A grapple's narrow jaw has two claws on one hub; design the front one. Datum: the jaw's pivot and its mid-plane, with the jaw open.

The hub is 60 mm in diameter. A 50 mm pin, 72 mm inboard and 69 mm above the pivot, carries the cylinder's eye, 87 mm wide on the mid-plane. Links run on that pin from 59.5 mm out. The opposite jaw's tines have their inner faces 72 mm from the mid-plane, and this jaw passes between them. An 8 mm band is welded between the claws, flush with the gripping edge.

The jaw turns 93° to close round stems of 60 to 150 mm. A 150 mm stem has its centre 180 mm inboard of the pivot and 115 mm below. The tips should be narrow to enter a pile. Locked, the cylinder carries 275 kN. Bark and grit rub it. 60 a year.

Between the cylinder's eye and the links there is room for a plate from 44 to 59 mm off the mid-plane. That is 15 mm, and it passes the tines with 13 mm to spare. In 450 HB wear steel it resists bark and grit.

Claw and lever are one laser-cut piece, so the cylinder's force crosses no weld on its way to the claw. At most half of the 275 kN falls on this plate: 137,500 / (50 x 15) = 183 MPa in the pin's hole, with a 40 mm lobe round it.

The far side of a 150 mm stem is 214 + 75 = 289 mm from the pivot. The tip reaches about 375 mm, so it hooks well round. The gripping edge is a hollow of 228 mm radius.

To narrow the tips, the plate is bent 17° toward the mid-plane at a knee 245 mm below the pivot, with a 60 mm inside radius. That moves the tip in by about 33 mm. A radius of 30 mm would be only twice the thickness and stretch the outer skin by 7.5 / 37.5 = 20%; 15 mm plate of 450 HB needs three to four times its thickness, so the knee might crack. At 60 mm, four times the thickness, the skin stretches by 7.5 / 67.5 = 11%. The rear claw's designer is asked for the same bend. Below the knee it leaves the band 60 x (1 / cos 17° - 1) = 2.7 mm more room on each side than a sharp corner would, and the band's designer is asked to cut it that much wider. The claw is welded to the hub with preheat.

CAD program (build123d, mm):

```python
"""Front claw. The pivot is at x = y = 0, with x outboard and y up; z = 0 is the plate's inner face, 44 mm from the jaw's mid-plane, and z points away from that plane."""

import math
from build123d import *

LEVER_D = 50
HUB_D = 60
WELD_GAP = 0.2
PLATE_T = 15
JAW_LEVER = 100
JAW_LEVER_SET = 136
LEVER_LOBE = 40
CLAW_CENTRE = (-115, -233)
CLAW_R = 228
CLAW_KNEE, CLAW_TOE_IN, CLAW_BEND_R, CLAW_K = -245, 17, 4 * PLATE_T, 0.43  # a tighter bend may crack 450 HB plate


def polar(length, angle, centre=(0, 0)):
    return (centre[0] + length * math.cos(math.radians(angle)), centre[1] + length * math.sin(math.radians(angle)))


def lobe(x, y, radius):
    """In a profile: the outline wraps a circle about (x, y); a negative radius is a hollow."""
    return (x, y, 0, radius)


def profile(*spots):
    """A face, anticlockwise through corners (x, y), rounded corners (x, y, radius) and lobes."""
    spots = [(Vector(s[0], s[1]), *s[2:], 0, 0)[:3] for s in spots]
    lines = []
    for (a, _, ra), (b, _, rb) in zip(spots, spots[1:] + spots[:1]):
        out = (b - a).normalized().rotate(Axis.Z, -math.degrees(math.acos((ra - rb) / (b - a).length)))
        lines.append([a + out * ra, b + out * rb, out.rotate(Axis.Z, 90)])
    arcs = []
    for (_, round_off, radius), before, after in zip(spots, lines[-1:] + lines, lines):
        if round_off:
            back = round_off * math.tan(math.radians(before[2].get_angle(after[2]) / 2))
            before[1], after[0] = before[1] - before[2] * back, after[0] + after[2] * back
        if round_off or radius:
            arcs.append(Edge.make_tangent_arc(before[1], before[2], after[0]))
    face = Face(Wire.combine([Edge.make_line(a, b) for a, b, _ in lines] + arcs)[0])
    return face if face.normal_at().Z > 0 else -face


def holes(d, *places):
    with Locations(*places):
        Circle(d / 2, mode=Mode.SUBTRACT)


CLAW_ALLOWANCE = math.radians(CLAW_TOE_IN) * (CLAW_BEND_R + CLAW_K * PLATE_T)


def claw_blank():  # of the narrow right jaw, with its lever
    lever = polar(JAW_LEVER, JAW_LEVER_SET)
    with BuildSketch() as blank:
        add(profile(lobe(8, 2, 52), lobe(*lever, LEVER_LOBE), (-48, 0, 30), (-34, -62, 25), lobe(26, -158, -70), lobe(*CLAW_CENTRE, -CLAW_R), (73, -363), (89, -368, 5), lobe(-30, -190, 200)))
        holes(HUB_D + WELD_GAP, (0, 0))
        holes(LEVER_D, lever)
    return blank.face()


hand = -1

knee = Axis((0, CLAW_KNEE, PLATE_T / 2 + hand * (CLAW_BEND_R + PLATE_T / 2)), (-hand, 0, 0))
flat = Solid.extrude(claw_blank(), (0, 0, PLATE_T))
rests = [split(flat, Plane.XZ.offset(share * CLAW_ALLOWANCE - CLAW_KNEE), mode=Mode.PRIVATE).translate((0, share * CLAW_ALLOWANCE, 0)) for share in (0, 0.5, 1)]
cuts = [rest.faces().sort_by(Axis.Y)[-1].rotate(knee, share * CLAW_TOE_IN) for rest, share in zip(rests, (0, 0.5, 1))]
with BuildPart() as plate:
    add(flat)
    split(bisect_by=Plane.XZ.offset(-CLAW_KNEE), keep=Keep.BOTTOM)
    loft(cuts)
    add(rests[-1].rotate(knee, CLAW_TOE_IN))

result = plate.part
```
